The left wall of a tracked robot carries the running gear and holds up the deck. Measure x rearward from mid-length and heights from the floor.

The deck's underside is at 106 mm; its M3 screws are at x = ±33 and ±63, 6 mm inboard of the wall's inner face. Deck holes at x = ±40 and ±56, 11 mm inboard, must stay open for M3 nuts. A gearmotor sits inside at (0, 82): 7 mm boss, two M3 screws 17 mm apart, level. Three arms pivot outside on M4 screws at x = -75, -16 and 43, height 39.7. Each arm has a 4 mm pin 16.5 mm from its pivot, which must be stopped at 86.5 degrees above rearward and 32 degrees further forward. Each spring needs a 4 mm anchor pin 36.5 mm behind and 20 mm above its pivot. M4 idler axles at (-111, 51) and (109.5, 52) need 4 mm of adjustment fore and aft. Each arm's wheel pushes up with 27 N, 31 mm outboard. 2,000 yearly.

Almost everything here is a hole in one plane, plus a fixing under the deck, so I cut the wall from 2 mm aluminium 5052 by laser and bend two tabs inward at the top. Each tab is 50 mm long and reaches 15 mm in from the outer face, far enough for the deck screws. Notches 7 mm wide clear the nuts under the deck holes that it would cover.

Three wheels at their stops bend the wall by 3 × 27 × 31 = 2,500 N·mm. The tab roots, 100 mm together, have 67 mm³, so the stress is about 38 MPa.

The arms' stops need no extra piece on the wall: each pin runs in a curved slot 4.8 mm wide, whose ends are set so that the pin touches at exactly 0 and 32 degrees. The idler slots are 4.3 mm wide and 9 mm between end centres, which gives 4.5 mm either way. The motor's boss locates in a 7.3 mm hole. Two angular windows flank the motor.

CAD program (CadQuery, mm):

```python
"""Left side plate. x as on the robot, y is the height, z = 0 is the inner face."""

from math import atan2, cos, degrees, radians, sin, tan
import cadquery as cq

sheet = 2
bend_r = 2
m3_clear, m4_clear = 3.4, 4.3
deck_width = 158
deck_top = 108
deck_under = deck_top - sheet
deck_screw_xs, deck_screw_y = (-63, -33, 33, 63), 71
holes_fourfold = [(90, 68, 3.6), (10, 71, 3.6), (56, 66, 3.6), (40, 66, 3.6), (56, 51.5, 3.6), (40, 51.5, 3.6),
                  (63, 46.5, 3.6), (33, 46.5, 3.6), (0, 46, 15)]
knuckle_r = 1.8
grouser_depth = 3
wheel_d = 37
road_z = grouser_depth + knuckle_r + wheel_d / 2
front_idler, rear_idler, idler_slot = (-111, 51), (109.5, 52), 9  # the slots take up 16 mm of track each way
pivot_xs = (-75, -16, 43)
arm_length, arm_droop, arm_travel = 24.5, 42, 32
pivot_z = road_z + arm_length * sin(radians(arm_droop))
crank_length, crank_angle = 16.5, 86.5
stop_pin_d = 4
stop_slot = 4.8
anchor_offset, anchor_d = (36.5, 20), 4
sprocket_at = (0, 82)
motor_bolts = 17
motor_boss = (7, 2.5)
plate_out = deck_width / 2
plate_in = plate_out - sheet
tab_from, tab_to, tab_width, tab_corner, notch_z = 22, 72, 15, 3, 98.5
tab_notch = 7  # clears a nut under each deck hole that the tab would cover
plate_top = deck_under - sheet - bend_r
plate_edge = [(-tab_to, 98, 2), (-93, 79.5, 40), (-123, 69, 20), (-125, 44, 11), (-79, 28.5, 60), (-41, 45.5, 17), (-15, 27, 17),
              (15, 45, 25), (42, 27, 13), (69, 45.5, 55), (122, 40.5, 10), (124, 67, 19), (93, 79.5, 40), (tab_to, 98, 2)]
plate_window = [(79, 66, 0.7), (61, 86.5, 1), (44, 86.5, 1), (33, 83, 1), (31, 73.5, 1), (39, 76, 1), (50, 72, 1), (56.5, 78, 1)]


def polar(r, angle, centre=(0, 0)):
    return centre[0] + r * cos(radians(angle)), centre[1] + r * sin(radians(angle))


def heading(a, b):
    return degrees(atan2(b[1] - a[1], b[0] - a[0]))


anchors = [(x + anchor_offset[0], pivot_z + anchor_offset[1]) for x in pivot_xs]


def rounded(outline, corners):
    """A closed outline through corners (x, y, radius)."""
    arcs = []
    for before, (x, y, r), after in zip(corners[-1:] + corners, corners, corners[1:] + corners[:1]):
        a, b = heading((x, y), before), heading((x, y), after)
        turn = (b - a + 180) % 360 - 180
        half = radians(abs(turn) / 2)
        back = r / tan(half)
        middle = polar(r / sin(half) - r, a + turn / 2, (x, y))
        arcs.append((polar(back, a, (x, y)), middle, polar(back, b, (x, y)), r))
    outline = outline.moveTo(*arcs[-1][2])
    for start, middle, end, r in arcs:
        outline = outline.lineTo(*start)
        if r:
            outline = outline.threePointArc(middle, end)
    return outline.close()


def arc_slot(outline, centre, r, start, end, width):
    """A slot of the given width along an arc, with round ends."""
    inner, outer, middle = r - width / 2, r + width / 2, (start + end) / 2
    return (
        outline.moveTo(*polar(outer, start, centre))
        .threePointArc(polar(outer, middle, centre), polar(outer, end, centre))
        .threePointArc(polar(width / 2, end + 90, polar(r, end, centre)), polar(inner, end, centre))
        .threePointArc(polar(inner, middle, centre), polar(inner, start, centre))
        .threePointArc(polar(width / 2, start - 90, polar(r, start, centre)), polar(outer, start, centre))
        .close()
    )


def plate_wall():
    notch_r = plate_top - notch_z - 0.5
    play = degrees((stop_slot - stop_pin_d) / 2 / crank_length)
    wall = rounded(cq.Workplane("XY"), [
        (-tab_to, plate_top, 0), *plate_edge, (tab_to, plate_top, 0), (tab_from, plate_top, 0),
        (tab_from, notch_z, notch_r), (-tab_from, notch_z, notch_r), (-tab_from, plate_top, 0)])
    wall = rounded(wall, plate_window)
    wall = rounded(wall, [(-x, z, r) for x, z, r in plate_window])
    wall = (
        wall.pushPoints([front_idler, rear_idler])  # the idlers slide to tension the track
        .slot2D(idler_slot + m4_clear, m4_clear)
        .pushPoints([sprocket_at])
        .circle(motor_boss[0] / 2 + 0.15)
        .pushPoints([(sprocket_at[0] + side * motor_bolts / 2, sprocket_at[1]) for side in (-1, 1)])
        .circle(m3_clear / 2)
        .pushPoints([(x, pivot_z) for x in pivot_xs])
        .circle(m4_clear / 2)
        .pushPoints(anchors)
        .circle(anchor_d / 2)
    )
    for x in pivot_xs:
        wall = arc_slot(wall, (x, pivot_z), crank_length, crank_angle + play,
                        crank_angle + arm_travel - play, stop_slot)  # its ends stop the arm
    return wall.extrude(sheet)


def bend(x):
    """The quarter bend between the wall and the tab that starts at x."""
    outer_r = bend_r + sheet
    return (
        cq.Workplane("YZ", origin=(x, plate_top, -bend_r))
        .moveTo(0, bend_r)
        .threePointArc(polar(bend_r, 45), (bend_r, 0))
        .lineTo(outer_r, 0)
        .threePointArc(polar(outer_r, 45), (0, outer_r))
        .close()
        .extrude(tab_to - tab_from)
    )


def plate_tabs():
    """Both tabs of a side plate, from the end of their bend."""
    under = cq.Plane(origin=(0, plate_top + bend_r, -bend_r), xDir=(1, 0, 0), normal=(0, 1, 0))
    flat = tab_width - sheet - bend_r
    tabs = cq.Workplane(under)
    for a, b in ((-tab_to, -tab_from), (tab_from, tab_to)):
        tabs = rounded(tabs, [(a, 0, 0), (b, 0, 0), (b, flat, tab_corner), (a, flat, tab_corner)])
    tabs = tabs.extrude(sheet)
    covered = [(side * x, plate_in - bend_r - y) for x, y, _ in holes_fourfold
               if y > plate_out - tab_width and tab_from < x < tab_to for side in (-1, 1)]
    notches = (
        cq.Workplane(under)
        .pushPoints([(x, y + tab_notch / 2) for x, y in covered])
        .slot2D(2 * tab_notch, tab_notch, 90)
        .extrude(sheet)
    )
    screws = (
        cq.Workplane(under)
        .pushPoints([(x, plate_in - bend_r - deck_screw_y) for x in deck_screw_xs])
        .circle(m3_clear / 2)
        .extrude(sheet)
    )
    return tabs.cut(notches).cut(screws)


plate = plate_wall()
for x in (-tab_to, tab_from):
    plate = plate.union(bend(x))
plate = plate.union(plate_tabs())

result = plate
```
